One person must be able to push a dead 570 kg floor robot aside. There is a grip at each rear shoulder; this is the right one.

- Shell: 4 mm ABS, domed, with a 6.6 mm hole for each foot and a stiff pad bonded behind it. Fixings are reached only from inside, and up to 6 mm of screw can project through the skin.
- Feet, from the nose and the centreline: x 1144, y 312, and x 1262, y 284. The second is about 40 mm lower.
- The skin faces about 62° above level at the first foot, mostly sideways, and about 37° above level at the second, mostly rearwards.
- Steady push 110 N; take 220 N on this handle alone to start rolling.
- Room for a gloved hand.
- Bare hands, daily disinfectant.
- 200 a year.

The two feet point in quite different directions, because the shoulder curves away between them. A bent rod copes with that: each leg leaves the skin squarely, and the grip joins them.

I use 16 mm stainless rod, thick enough to hold comfortably, polished and left bare, so there is no paint to wear off. The legs aim at corners 68 mm off the skin, but the bends cut these corners off. The straight grip has about 52 mm for fingers at its front end, 47 mm at its rear end, and about 41 mm at the middle, where the shoulder bulges. A gloved hand needs about 40 mm. Corners only 42 mm off the skin would leave about 18 mm at the middle and miss that need by 22 mm. Two bends of 20 mm radius leave a straight grip of about 120 mm.

Both ends are tapped M6, 10 mm deep, so the screws come from inside and nothing shows.

If one foot took the whole 220 N at 68 mm, the rod would see 14,960 N·mm, or 37 MPa. The screw sees more: tipping about the edge of the 25 mm disc that ends the leg, 12.5 mm from its axis, it carries about 1200 N, or 60 MPa on 20.1 mm². Both are low for steel. The ABS under the feet is the weak link. With the load shared by both feet, 110 N at 68 mm is 7480 N·mm, and on a bare 16 mm rod end with its 6.6 mm hole (390 mm³) that would be 19 MPa at the edge. The foot can't pull on the skin, so the screw must clamp it with another 19 MPa to keep it from lifting, and the pressed edge would see 38 MPa, about all that ABS bears. One foot alone would double it. So each leg ends in a welded stainless disc, 25 mm across and 4 mm thick, tapped through together with the rod and bedded in adhesive on the domed skin. On the disc (1530 mm³) the same sum gives 10 MPa, and 20 MPa if one foot takes the whole 220 N, about half of what ABS bears. Both screws must still be kept tight.

CAD program (OpenSCAD, mm):

```openscad
// Right handle.

$fn = 96;
eps = 0.01;

// z, tail, half, tail_r, step
DOME = [[655, 1315, 442.5, 42, 10],
        [761, 1309, 436, 46, 11],
        [851, 1307, 426, 52, 9],
        [971, 1292, 444, 64, 0.4],
        [1073, 1306, 394, 84, 0.4],
        [1125, 1212, 300, 108, 0.4]];
HANDLE_FEET = [[1144, 312], [1262, 284]];
HANDLE_D = 16;
HANDLE_RISE = 68;  // the rise leaves room for a gloved hand
HANDLE_BEND = 20;
HANDLE_DISC_D = 25;  // welded to each leg, it spreads the load over the ABS
HANDLE_DISC_T = 4;
THREAD_D = 6;
PITCH = 1;
THREAD_DEPTH = 10;

function unit(v) = v / norm(v);

// A point on the Bezier curve through the table's columns.
function blend(rows, t) =
    len(rows) == 1 ? rows[0]
    : blend([for (i = [0:len(rows) - 2]) rows[i] * (1 - t) + rows[i + 1] * t], t);

// From the centre of the dome's rounded tail corner to a foot.
function reach(foot, t) =
    let (row = blend(DOME, t))
    [max(foot.x - row[1] + row[3], 0), max(foot.y - row[2] - row[4] + row[3], 0)];

// How far a foot lies outside the dome's section at t.
function outside(foot, t) = norm(reach(foot, t)) - blend(DOME, t)[3];

function skin_t(foot, low = 0, high = 1, steps = 40) =
    let (mid = (low + high) / 2)
    steps == 0 ? mid
    : outside(foot, mid) > 0 ? skin_t(foot, low, mid, steps - 1)
    : skin_t(foot, mid, high, steps - 1);

// Where a vertical line through a foot leaves the dome: the point and the skin's normal.
function on_skin(foot) =
    let (t = skin_t(foot),
         d = 0.0001,
         flat = unit(reach(foot, t)),
         slope = (outside(foot, t + d) - outside(foot, t - d))
               / (blend(DOME, t + d)[0] - blend(DOME, t - d)[0]))
    [[foot.x, foot.y, blend(DOME, t)[0]], unit([flat.x, flat.y, slope])];

HANDLE_SEATS = [for (foot = HANDLE_FEET) on_skin(foot)];

a = HANDLE_SEATS[0];
b = HANDLE_SEATS[1];
line = [a[0], a[0] + HANDLE_RISE * a[1], b[0] + HANDLE_RISE * b[1], b[0]];

function corner_angle(i) =
    acos(unit(line[i - 1] - line[i]) * unit(line[i + 1] - line[i]));

// Straight rods stop at the bends, and inside the discs at the ends.
function setback(i) =
    i == 0 || i == 3 ? HANDLE_DISC_T / 2 : HANDLE_BEND / tan(corner_angle(i) / 2);

// A place whose z points along way.
module at(point, way) {
    translate(point)
        rotate([0, acos(way.z / norm(way)), atan2(way.y, way.x)])
            children();
}

module rod(d, z0, z1) {
    translate([0, 0, z0])
        cylinder(d = d, h = z1 - z0);
}

module bend(i) {
    u = unit(line[i - 1] - line[i]);
    v = unit(line[i + 1] - line[i]);
    angle = corner_angle(i);
    centre = line[i] + unit(u + v) * HANDLE_BEND / sin(angle / 2);
    x = unit(line[i] + u * setback(i) - centre);
    y = -u;
    z = cross(x, y);
    multmatrix([[x.x, y.x, z.x, centre.x],
                [x.y, y.y, z.y, centre.y],
                [x.z, y.z, z.z, centre.z],
                [0, 0, 0, 1]])
        rotate_extrude(angle = 180 - angle)
            translate([HANDLE_BEND, 0])
                circle(d = HANDLE_D);
}

// Tapped hole, with the tap drill three pitches deeper.
module blind_thread() {
    rod(THREAD_D, -eps, THREAD_DEPTH);
    rod(THREAD_D - PITCH, -eps, THREAD_DEPTH + 3 * PITCH);
}

difference() {
    union() {
        for (i = [0:2])
            at(line[i], line[i + 1] - line[i])
                rod(HANDLE_D, setback(i) - eps,
                    norm(line[i + 1] - line[i]) - setback(i + 1) + eps);
        for (i = [1, 2])
            bend(i);
        for (seat = HANDLE_SEATS)
            at(seat[0], seat[1])
                rod(HANDLE_DISC_D, 0, HANDLE_DISC_T);
    }
    for (seat = HANDLE_SEATS)
        at(seat[0], seat[1])
            blind_thread();
}
```
